The magnetic encoder at the back of our servo motor needs a cover that keeps out knocks, drips and stray magnetic fields. The motor is sold by post, so assume rough handling.

Zero is the plane on which the cover rests, on four small bosses at radius 46 mm, at 60, 120, 240 and 300°, each with an M3 thread. A soft gasket, 2 mm thick as fitted, lies under the rim. Cooling fins stand outside radius 43.5 mm, with gaps of about 30° centred on the bosses. The encoder's board has a radius of 31 mm, and its wires arch up to 37.2 mm. At 180° a cast post passes through the cover's side. It is 25 mm high, about 45 mm wide at the foot, with sides leaning in by 1.5°, and the gasket arches over it too. The cover may be up to 60 mm high. 6000 a year.

Only a magnetic metal screens the encoder from outside fields, so the cover is steel. DC01 draws well, and 6000 a year carry the tools. The sheet is 1 mm thick, which also stands up to knocks.

The cup is 75 mm across and 42 mm high, drawn in two steps. Inside it is 41 mm high and clears the wires by nearly 4 mm. The top edge has R6, so the sheet flows there without tearing. The root's R2.5 is too tight to draw over: it is drawn at R5 and struck down to R2.5 in a last press stroke.

The rim ends at radius 42.5 mm, 1 mm inside the fins. Four lugs, 14 mm wide, reach out through the gaps to the screws. They rest on the bosses, metal on metal, so the screws cannot crush the gasket.

The notch is cut after drawing and follows the post at a distance of 2 mm, the gasket's fitted thickness, so the seal is pressed equally there. Paint protects the steel and the cut edges.

The part in FreeCAD (millimetres):

```python
"""Encoder cover."""

import math
import FreeCAD as App
import Part
from FreeCAD import Vector

BODY_R = 60.5
STACK_REAR = 103.5
COVER_END = 186
TIE_ANGLES = (60, 120, 240, 300)
REAR_LENGTH = 35
DECK_Z = 38.5
POST_TOP = 65.5
POST_HALF = 22.5
POST_DRAFT = 1.5
POST_CORNER = 2
FOAM_SET = 2
LUG_SEAT = DECK_Z + FOAM_SET
COVER_Z = STACK_REAR + LUG_SEAT
COVER_H = COVER_END - COVER_Z
COVER_R = 37.5
COVER_T = 1
COVER_CORNER = 6
COVER_ROOT = 2.5
COVER_FLANGE_R = 42.5
COVER_SCREW_R = 46
COVER_LUG_R = 3.7
CLEAR_M3 = 3.4


def tan(angle):
    return math.tan(math.radians(angle))


def polar(radius, angle):
    return radius * math.cos(math.radians(angle)), radius * math.sin(math.radians(angle))


def post_profile(grow=0.0):
    """The cast post seen along x, as (y, z), larger by grow. Its z counts from LUG_SEAT (40.5 mm) below the plane on which the cover rests."""
    top = POST_HALF - (POST_TOP - REAR_LENGTH) * tan(POST_DRAFT)
    radius = POST_CORNER + grow
    foot = Vector(0, POST_HALF + grow, REAR_LENGTH)
    corner = Vector(0, top + grow, POST_TOP + grow)
    side = (foot - corner).normalize()
    across = Vector(0, -1, 0)
    half = side.getAngle(across) / 2
    setback = radius / math.tan(half)
    start = corner + side * setback
    middle = corner + (side + across).normalize() * (radius / math.sin(half) - radius)
    end = corner + across * setback
    foot_l, start_l, middle_l, end_l = [Vector(0, -p.y, p.z) for p in (foot, start, middle, end)]
    return Part.Face(Part.Wire([
        Part.LineSegment(foot, start).toShape(),
        Part.Arc(start, middle, end).toShape(),
        Part.LineSegment(end, end_l).toShape(),
        Part.Arc(end_l, middle_l, start_l).toShape(),
        Part.LineSegment(start_l, foot_l).toShape(),
        Part.LineSegment(foot_l, foot).toShape(),
    ]))


def cover_flange():
    lug = Part.makeBox(20, 14, COVER_H, Vector(COVER_SCREW_R + COVER_LUG_R - 20, -7, 0))
    corners = [e for e in lug.Edges
               if abs(e.CenterOfMass.z - COVER_H / 2) < 1e-4 and e.CenterOfMass.x > COVER_SCREW_R]
    lug = lug.makeFillet(COVER_LUG_R, corners)
    lugs = [lug.rotated(Vector(0, 0, 0), Vector(0, 0, 1), a) for a in TIE_ANGLES]
    flange = Part.makeCylinder(COVER_FLANGE_R, COVER_H).multiFuse(lugs).removeSplitter()
    roots = []
    for e in flange.Edges:
        c = e.CenterOfMass
        if (abs(c.z - COVER_H / 2) < 1e-4 and abs(math.hypot(c.x, c.y) - COVER_FLANGE_R) < 1e-4
                and abs(c.y) > 1):
            roots.append(e)
    flange = flange.makeFillet(2, roots)
    for a in TIE_ANGLES:
        x, y = polar(COVER_SCREW_R, a)
        flange = flange.cut(Part.makeCylinder(CLEAR_M3 / 2, COVER_H + 2, Vector(x, y, -1)))
    return flange


def cover_form(inset, reach):
    """All that lies under the cover's outer skin (inset 0) or inner skin (inset = its thickness), out to reach."""
    r, top, brim = COVER_R - inset, COVER_H - inset, COVER_T - inset
    corner, root = COVER_CORNER - inset, COVER_ROOT + inset
    d = math.sqrt(0.5)
    p1 = Vector(0, 0, -10)
    p2 = Vector(reach, 0, -10)
    p3 = Vector(reach, 0, brim)
    p4 = Vector(r + root, 0, brim)
    p5 = Vector(r, 0, brim + root)
    p6 = Vector(r, 0, top - corner)
    p7 = Vector(r - corner, 0, top)
    p8 = Vector(0, 0, top)
    root_mid = Vector(r + root * (1 - d), 0, brim + root * (1 - d))
    corner_mid = Vector(r - corner * (1 - d), 0, top - corner * (1 - d))
    return Part.Face(Part.Wire([
        Part.LineSegment(p1, p2).toShape(),
        Part.LineSegment(p2, p3).toShape(),
        Part.LineSegment(p3, p4).toShape(),
        Part.Arc(p4, root_mid, p5).toShape(),
        Part.LineSegment(p5, p6).toShape(),
        Part.Arc(p6, corner_mid, p7).toShape(),
        Part.LineSegment(p7, p8).toShape(),
        Part.LineSegment(p8, p1).toShape(),
    ]))


cover = cover_form(0, BODY_R).revolve(Vector(0, 0, 0), Vector(0, 0, 1), 360)
cover = cover.cut(cover_form(COVER_T, BODY_R).revolve(Vector(0, 0, 0), Vector(0, 0, 1), 360))
cover = cover.common(cover_flange())
# The notch goes over the cast post; the shift brings it to the cover's zero
notch = post_profile(FOAM_SET).translated(Vector(0, 0, -LUG_SEAT)).extrude(Vector(-BODY_R, 0, 0))
cover = cover.cut(notch).removeSplitter()

result = cover
Part.show(result)
```
